When a robot's lift overruns its stroke, something soft has to catch it at either end. Shaft, tool and load weigh 11.3 kg and arrive at up to 1.2 m/s, about 8 J, and the turning drive adds to that. The shaft is 25 mm across and slides and turns through the middle; a steel collar 50 mm across does the landing. One seat is the flat end of a nut 43.5 mm across, the other a recess 46 mm across and 5 mm deep, whose floor has a 28 mm hole. Some grease from the shaft gets there. Each robot has two, so 1,000 are needed a year.

Grease rules out natural rubber, so this is nitrile, 90 Shore A. A plain ring suffices, and it is sawn from tube and glued to its seat; no mould is needed.

The outside, 42 mm, stays within the 43.5 mm nut and leaves 2 mm all round in the recess for the rubber to bulge. The 30 mm bore stands 1 mm back from the edge of the hole under it and keeps 2.5 mm from the shaft.

At 8 mm thick it stands 3 mm out of the recess, and the collar is too wide to follow it in. Where it is free to bulge, it should take about 13 J (estimate) in those 3 mm, 1.6 times what the moving weight brings; whether that also covers the drive's share is to be tested. The mean force is then 13 / 0.003 = 4.3 kN, or 6.4 MPa on the ring's 679 mm².

The recess sets the bore. Rubber keeps its volume, here 679 × 8 = 5,430 mm³, and with the collar on the rim there are 5 × π/4 × (46² − 25²) = 5,855 mm³ round the shaft, so the squeezed ring fits. With a 28 mm bore, flush with the hole, it would have 770 × 8 = 6,160 mm³, and the last 300 mm³ would be forced into the gaps along the shaft or nipped under the collar.

CAD program (FreeCAD, mm):

```python
"""Buffer."""

import FreeCAD as App
import Part
from FreeCAD import Vector

BUFFER_D = 42
BUFFER_BORE = 30  # so that the recess can hold the squeezed rubber
BUFFER_T = 8


def rod(d, z0, z1):
    """Upright cylinder between two heights."""
    return Part.makeCylinder(d / 2, z1 - z0, Vector(0, 0, z0))


d0 = BUFFER_BORE
d1 = BUFFER_D
z0 = 0
z1 = BUFFER_T

result = rod(d1, z0, z1).cut(rod(d0, z0, z1))
Part.show(result)
```
